Please design the tray that forms a SCARA robot's outer arm. x runs from the elbow axis, z from the seam with its cover.

The elbow gear fits from below: 110 mm across, face at z −48, twelve M4 on 102 mm. Its motor stands above on a 50 mm pilot, face at z −30, with four M5 on 70 mm. At x 400 a nut unit, 66 mm across, seats from below at z −68, with six M5 on 75 mm. Two motor plates, 118 mm wide, screw down at y ±50, each with four M4, 44 mm apart along x: one round x 124.5 at z −13, one round x 206.6 at z 9. A bearing carrier stands at z 9 round the nut, on three M5: one 52 mm ahead of the nut's axis, two 40 mm behind it at y ±48. M4 at y ±50 also hold a panel's two legs, at x −38 and 77 and z −13, and a belt-tensioning bar 46 mm ahead of each motor, level with its plate's seat. Six M4 from below, at x 310 and 330, y ±50, and at x 456, y ±12, take a camera or valves.

The link below has its top at z −80. Its 24 mm stop pin, 111 mm from the elbow axis and reaching up to z −66.5, must be caught at ±156.5° through 12.3 mm pads, with up to 60 kN. Tilt at the elbow is 243 N·m. The nose must stay within 485 mm of the elbow. 300 a year.

Seats at five heights inside a curved tray suit a casting, and 300 a year suits sand. A356 keeps the moving weight down. It is cast open side up, with 2° of draft outside and 6 mm walls.

Two ribs at y ±50 run from the tail past both motors. They carry the plates directly under their screws and stiffen the tray lengthwise. Their tops step from z −13 to 9, so the two belts run one above the other. Hubs round both axes tie the gear and nut seats to the floor, with 18 mm of metal between elbow gear and motor.

The stop is a lug under the floor, joined to the elbow boss. Its flanks are milled 40 mm apart, which with the pads puts contact at 156.5°. It ends at z −77, 3 mm above the link. The casting must be heat treated to T6: at 60 kN a pad, 34 mm wide and 10 mm high, presses on the lug's flank with 60,000 / (34 × 10) = 176 MPa, twice the yield stress of A356 as cast. T6 yields at about 165 MPa, so the flanks are to be looked over for dents after a crash.

The nose closes to a 40 mm radius and ends at x 479. A 3 mm lip inside the rim locates the cover.

The model, in CadQuery:

```python
"""Outer frame."""

import math
import cadquery as cq

PITCH = {3: 0.5, 4: 0.7, 5: 0.8, 6: 1.0, 8: 1.25, 10: 1.5, 16: 2.0}  # ISO 261
CLEAR = {3: 3.4, 4: 4.5, 5: 5.5, 6: 6.6, 10: 11}  # ISO 273 medium
LEAD_IN = 0.5


class Holes:
    """Like holes, sunk into a face whose normal points out of the metal."""

    def __init__(self, face, points, d, depth, tapped=False, through=False):
        self.face, self.points, self.d, self.depth = face, points, d, depth
        self.tapped, self.through = tapped, through


def circle_of(pcd, count, start=0.0, x=0.0):
    return [(x + pcd / 2 * math.cos(a), pcd / 2 * math.sin(a)) for a in (math.radians(start + 360 * k / count) for k in range(count))]


def both_sides(xs, y):
    return [(x, side * y) for x in xs for side in (1, -1)]


def top(z):
    return cq.Plane((0, 0, z), (1, 0, 0), (0, 0, 1))


def underside(z):
    return cq.Plane((0, 0, z), (1, 0, 0), (0, 0, -1))


def tan(degrees):
    return math.tan(math.radians(degrees))


def polar(r, degrees):
    return cq.Vector(r * math.cos(math.radians(degrees)), r * math.sin(math.radians(degrees)))


OUTER_LINK = 400
J2_RANGE = 156
J2_MOTOR_PILOT, J2_MOTOR_PCD = 50, 70
J2_GEAR_D, J2_GEAR_RING_PCD, J2_GEAR_HEIGHT = 110, 102, 34
RING_SCREWS = 12
SEAL_GROOVE = 1.2
SEAL_WIDTH = 2
GEAR_RECESS = 2
ARM_Z = 340
STOP_MARGIN = 0.5  # degrees past the range: room for a buffer's glue line, swelling and tolerances
J2_STOP = J2_RANGE + STOP_MARGIN
PIN_D = 24
J2_PIN_X = -111
J2_PAD_THICKNESS = 12.3
LUG_REACH, LUG_STOCK, LUG_FROM, LUG_ROOT = 119, 2.5, 84, 2  # its flanks are milled, clear of the boss and of the hull
LUG_PIN_AT = circle_of(-2 * J2_PIN_X, 1, 180 - J2_STOP)[0]
LUG_WIDTH = 2 * round(LUG_PIN_AT[1] - PIN_D / 2 - J2_PAD_THICKNESS, 1)
ARM_HEIGHT = 70
BELT_PITCH = 5
DRIVE_TEETH, SCREW_TEETH, SPLINE_TEETH, LIFT_BELT, ROLL_BELT = 25, 40, 50, 550, 740


def centre_distance(belt, teeth):
    straight, step = belt - (teeth + DRIVE_TEETH) * BELT_PITCH / 2, (teeth - DRIVE_TEETH) * BELT_PITCH / math.pi
    return round((straight + math.sqrt(straight ** 2 - 2 * step ** 2)) / 4, 1)


SEAM_Z = 490
TAIL_X, TAIL_R, NOSE_X, NOSE_R = -10, 86, 439, 40
FLANK_R, CHEEK_R, CHEEK_ANGLE = 1400, 110, 47  # the cheeks are drawn in, so that the folded arm passes the cable bracket behind the robot's base
FRAME_DEPTH, FRAME_DRAFT, FRAME_EDGE_R, ELBOW_BOSS_D, ELBOW_BOSS_Z, NOSE_PAD_Z = 65, 2, 12, 142, -78, -68
FRAME_WALL, LIP_INSET, LIP_HEIGHT, LIP_RAKE = 6, 3.2, 3, 1.5
ELBOW_HUB_D, ELBOW_DECK_T, QUILL_HUB_D, QUILL_HUB_Z = 128, 18, 96, -44
J2_GEAR_Z = ARM_Z + ARM_HEIGHT - GEAR_RECESS + J2_GEAR_HEIGHT - SEAM_Z
J2_MOTOR_Z = J2_GEAR_Z + ELBOW_DECK_T
RIB_Y, RIB_T, LOW_SEAT, HIGH_SEAT, RIB_FROM, RIB_END, POST_D = 50, 11, -13, 9, -50, 300, 14
BELLY_FROM, BELLY_TO, BELLY_ENDS, BELLY_WIDTH, BELLY_PROUD = 128, 356, (64, 30), 92, 1.5
LIFT_X = OUTER_LINK - centre_distance(LIFT_BELT, SCREW_TEETH)
ROLL_X = OUTER_LINK - centre_distance(ROLL_BELT, SPLINE_TEETH)
PLATE_SLOT_X = 22
MOTOR_PAD, HIGH_FROM, HIGH_TO = 66, LIFT_X - 29, LIFT_X + 51
BAR_X = 46
NUT_RING_D = 66
NUT_FLANGE_PCD = 75
NUT_SCREWS = 6
BOSS_D = 91
FLANGE_POINTS = circle_of(NUT_FLANGE_PCD, NUT_SCREWS, 30)
POSTS = [(52, 0), (-40, 48), (-40, -48)]  # about the quill
LEG_TAPS = Holes(top(LOW_SEAT), both_sides((-38, 77), RIB_Y), 4, 10, True)
ROLL_TAPS = Holes(top(LOW_SEAT), both_sides((ROLL_X - PLATE_SLOT_X, ROLL_X + PLATE_SLOT_X), RIB_Y), 4, 11, True)
LIFT_TAPS = Holes(top(HIGH_SEAT), both_sides((LIFT_X - PLATE_SLOT_X, LIFT_X + PLATE_SLOT_X), RIB_Y), 4, 11, True)
BAR_TAPS = [Holes(top(z), both_sides((x + BAR_X,), RIB_Y), 4, 11, True) for x, z in ((LIFT_X, HIGH_SEAT), (ROLL_X, LOW_SEAT))]
USER_PADS = [*[[(OUTER_LINK - x, y) for x in (70, 90)] for y in (50, -50)], both_sides((OUTER_LINK + 56,), 12)]  # for a camera or valves
USER_TAPS = Holes(underside(-FRAME_DEPTH - BELLY_PROUD), [p for pad in USER_PADS for p in pad], 4, FRAME_WALL + BELLY_PROUD + 1, True, True)
POST_TAPS = Holes(top(HIGH_SEAT), [(OUTER_LINK + x, y) for x, y in POSTS], 5, 11, True)
J2_MOTOR_TAPS = Holes(top(J2_MOTOR_Z), circle_of(J2_MOTOR_PCD, 4, 45), 5, 10, True)
J2_GEAR_TAPS = Holes(underside(J2_GEAR_Z), circle_of(J2_GEAR_RING_PCD, RING_SCREWS, 15), 4, 12, True)
SPLINE_TAPS = Holes(underside(NOSE_PAD_Z), [(OUTER_LINK + x, y) for x, y in FLANGE_POINTS], 5, 13, True)
FIXTURE_HOLES = [Holes(J2_GEAR_TAPS.face, circle_of(J2_GEAR_RING_PCD, 2), CLEAR[5], ELBOW_DECK_T, through=True),  # they hold the frame on the mill
                 Holes(SPLINE_TAPS.face, circle_of(NUT_FLANGE_PCD, 2, x=OUTER_LINK), CLEAR[5], QUILL_HUB_Z - NOSE_PAD_Z, through=True)]


def drill(part, *sets):
    """Sinks sets of holes into the part; a blind thread has its tap drill three pitches deeper."""
    for holes in sets:
        face = cq.Workplane(holes.face)
        part = part.copyWorkplane(face).pushPoints(holes.points).hole(holes.d, holes.depth)
        if holes.tapped and not holes.through:
            pitch = PITCH[holes.d]
            part = part.copyWorkplane(face).pushPoints(holes.points).hole(holes.d - pitch, holes.depth + 3 * pitch)
    return part


def bore(part, d, z0, z1, x=0.0, lead_in=False):
    """An upright bore in the part, with a lead-in chamfer at its lower end if wanted."""
    part = part.cut(cq.Workplane("XY", origin=(x, 0, z0)).circle(d / 2).extrude(z1 - z0))
    if lead_in:
        part = part.cut(cq.Workplane(obj=cq.Solid.makeCone(d / 2 + LEAD_IN, d / 2, LEAD_IN, cq.Vector(x, 0, z0))))
    return part


def outline(points):
    """A closed outline through (x, y) or (x, y, corner radius)."""
    sketch = cq.Sketch().face(cq.Wire.makePolygon([cq.Vector(p[0], p[1]) for p in points], close=True))
    for x, y, radius in (p for p in points if len(p) == 3):
        sketch = sketch.vertices(cq.selectors.NearestToPointSelector((x, y, 0))).fillet(radius).reset()
    return sketch


def strip(x0, x1, width, radius, y=0.0):
    """A round-cornered rectangle along x."""
    return cq.Sketch().push([((x0 + x1) / 2, y)]).rect(x1 - x0, width).reset().vertices().fillet(radius).reset()


def plan(plane, inset=0.0, rake=0.0):
    """The outer arm from above: tail, flanks, cheeks and nose, all tangent arcs. rake draws the nose back."""
    tail, nose = cq.Vector(TAIL_X, 0), cq.Vector(NOSE_X - rake, 0)
    cheek = nose - polar(CHEEK_R - NOSE_R, CHEEK_ANGLE)
    run = cheek - tail
    a, b, span = FLANK_R - TAIL_R, FLANK_R - CHEEK_R, run.Length
    heading = math.atan2(run.y, run.x) - math.acos((a * a - b * b + span * span) / (2 * a * span))
    centre = tail + polar(a, math.degrees(heading))
    p, q, n = (c + (c - about).normalized() * (r - inset) for c, about, r in ((tail, centre, TAIL_R), (cheek, centre, CHEEK_R), (nose, cheek, NOSE_R)))
    return (
        cq.Workplane(plane)
        .moveTo(n.x, n.y)
        .radiusArc((q.x, q.y), inset - CHEEK_R)
        .radiusArc((p.x, p.y), inset - FLANK_R)
        .threePointArc((tail.x - TAIL_R + inset, 0), (p.x, -p.y))
        .radiusArc((q.x, -q.y), inset - FLANK_R)
        .radiusArc((n.x, -n.y), inset - CHEEK_R)
        .threePointArc((nose.x + NOSE_R - inset, 0), (n.x, n.y))
        .close()
    )


def tub(inset, z_top):
    """The frame's drafted hull, or the room inside its wall."""
    return (
        plan(underside(z_top), inset - z_top * tan(FRAME_DRAFT))
        .extrude(z_top + FRAME_DEPTH - inset, taper=FRAME_DRAFT)
        .edges("<Z")
        .fillet(FRAME_EDGE_R - inset)
    )


def frame_room():
    """The tub's inside, less two ribs, two hubs and three posts."""
    floor, spread = FRAME_WALL - FRAME_DEPTH, tan(1.5)
    root, crest = (RIB_T / 2 + (HIGH_SEAT - z) * spread for z in (floor, HIGH_SEAT))
    flank = [(root + 6, floor - 1), (root, floor + 1, 4), (crest, HIGH_SEAT)]
    section = outline([(RIB_Y + side * y, *rest) for side in (1, -1) for y, *rest in flank[::side]])
    ribs = (
        cq.Workplane("XZ")
        .polyline([(TAIL_X - TAIL_R, floor - 1), (RIB_END, floor - 1), (HIGH_TO, HIGH_SEAT - 1), (HIGH_TO - tan(3), HIGH_SEAT),
                   (HIGH_FROM, HIGH_SEAT), (HIGH_FROM - (HIGH_SEAT - LOW_SEAT) * tan(2), LOW_SEAT), (RIB_FROM, LOW_SEAT),
                   (RIB_FROM - tan(3), LOW_SEAT - 1), (TAIL_X - TAIL_R, LOW_SEAT - 6)])
        .close()
        .extrude(-2 * RIB_Y)
        .intersect(cq.Workplane("YZ").placeSketch(section).extrude(OUTER_LINK, both=True))
        .mirror("XZ", union=True)
    )
    room = tub(FRAME_WALL, HIGH_SEAT + 1).cut(ribs)
    for x, d, z in ((0, ELBOW_HUB_D, J2_MOTOR_Z - 1), (OUTER_LINK, QUILL_HUB_D, QUILL_HUB_Z)):
        hub = outline([(0, floor - 1), (d / 2 + 6, floor - 1), (d / 2 + 1, floor + 2, 4), (d / 2, z, 2), (0, z)])
        room = room.cut(cq.Workplane("XZ", origin=(x, 0, 0)).placeSketch(hub).revolve(360, (0, 0, 0), (0, 1, 0)))
    room = room.cut(cq.Workplane(underside(J2_MOTOR_Z)).placeSketch(strip(-MOTOR_PAD / 2, MOTOR_PAD / 2, MOTOR_PAD, 6)).extrude(2, taper=-3))
    for x, y in POSTS:
        height = HIGH_SEAT - floor + 1
        post = cq.Solid.makeCone(POST_D / 2 + height * spread, POST_D / 2, height, cq.Vector(OUTER_LINK + x, y, floor - 1))
        nx, ny = (0, math.copysign(1, y)) if y else (1, 0)
        web = (
            cq.Workplane(cq.Plane((OUTER_LINK + x, y, 0), (-ny, nx, 0), (nx, ny, 0)))
            .polyline([(-7, floor - 1), (7, floor - 1), (5, LOW_SEAT), (-5, LOW_SEAT)])
            .close()
            .extrude(30)
        )
        room = room.cut(cq.Workplane(obj=post)).cut(web)
    return room


def frame_hull():
    """The frame's outside, with the elbow boss, the stop lug, the belly and the pads under the nose."""
    floor, boss, pad = FRAME_WALL - FRAME_DEPTH, ELBOW_BOSS_D / 2, BOSS_D / 2
    hull = tub(0, LIP_HEIGHT).union(tub(FRAME_WALL + 1, HIGH_SEAT + 0.5))
    elbow = outline([(0, floor), (boss + 8, floor), (boss + 8, 3 - FRAME_DEPTH), (boss + 0.5, -FRAME_DEPTH - 4, 6), (boss, ELBOW_BOSS_Z, 1.5), (0, ELBOW_BOSS_Z)])
    hull = hull.union(cq.Workplane("XZ").placeSketch(elbow).revolve(360, (0, 0, 0), (0, 1, 0)))
    bottom = underside(-FRAME_DEPTH)
    lug = strip(0, LUG_REACH, LUG_WIDTH + 2 * LUG_STOCK, 4)
    hull = hull.union(cq.Workplane(bottom).placeSketch(lug).extrude(-ELBOW_BOSS_Z - FRAME_DEPTH - 1, taper=FRAME_DRAFT))
    middle = (BELLY_FROM + BELLY_TO) / 2
    belly = (
        cq.Workplane(bottom)
        .moveTo(BELLY_FROM, -BELLY_ENDS[0] / 2)
        .threePointArc((middle, -BELLY_WIDTH / 2), (BELLY_TO, -BELLY_ENDS[1] / 2))
        .lineTo(BELLY_TO, BELLY_ENDS[1] / 2)
        .threePointArc((middle, BELLY_WIDTH / 2), (BELLY_FROM, BELLY_ENDS[0] / 2))
        .close()
        .extrude(BELLY_PROUD, taper=45)
    )
    hull = hull.union(belly)
    for (ax, ay), (bx, by) in USER_PADS:
        hull = hull.union(
            cq.Workplane(bottom)
            .center((ax + bx) / 2, (ay + by) / 2)
            .slot2D(math.hypot(bx - ax, by - ay) + 11, 11, math.degrees(math.atan2(by - ay, bx - ax)))
            .extrude(BELLY_PROUD, taper=20)
        )
    nose_pad = cq.Solid.makeCone(pad + 0.5, pad + 7.5, floor - NOSE_PAD_Z + 3, cq.Vector(OUTER_LINK, 0, NOSE_PAD_Z))
    return hull.union(cq.Workplane(obj=nose_pad))


frame = frame_hull().cut(frame_room())
frame = frame.cut(plan(top(0), -2).extrude(LIP_HEIGHT).cut(plan(top(0), LIP_INSET, LIP_RAKE).extrude(LIP_HEIGHT)))
for side in (1, -1):
    flank_cut = strip(LUG_FROM - 9, LUG_REACH + 9, 20, 9, side * (LUG_WIDTH / 2 + 10))
    frame = frame.cut(cq.Workplane(underside(-FRAME_DEPTH - LUG_ROOT)).placeSketch(flank_cut).extrude(12))
frame = bore(frame, J2_GEAR_D, ELBOW_BOSS_Z, J2_GEAR_Z, lead_in=True)
frame = bore(frame, J2_MOTOR_PILOT, J2_GEAR_Z, J2_MOTOR_Z)
frame = bore(frame, J2_MOTOR_PILOT + 2 * SEAL_WIDTH, J2_MOTOR_Z - SEAL_GROOVE, J2_MOTOR_Z)
frame = bore(frame, NUT_RING_D, NOSE_PAD_Z, QUILL_HUB_Z, OUTER_LINK, lead_in=True)
frame = drill(frame, J2_GEAR_TAPS, SPLINE_TAPS, J2_MOTOR_TAPS, LEG_TAPS, ROLL_TAPS, LIFT_TAPS, POST_TAPS, USER_TAPS, *BAR_TAPS, *FIXTURE_HOLES)

result = frame
```
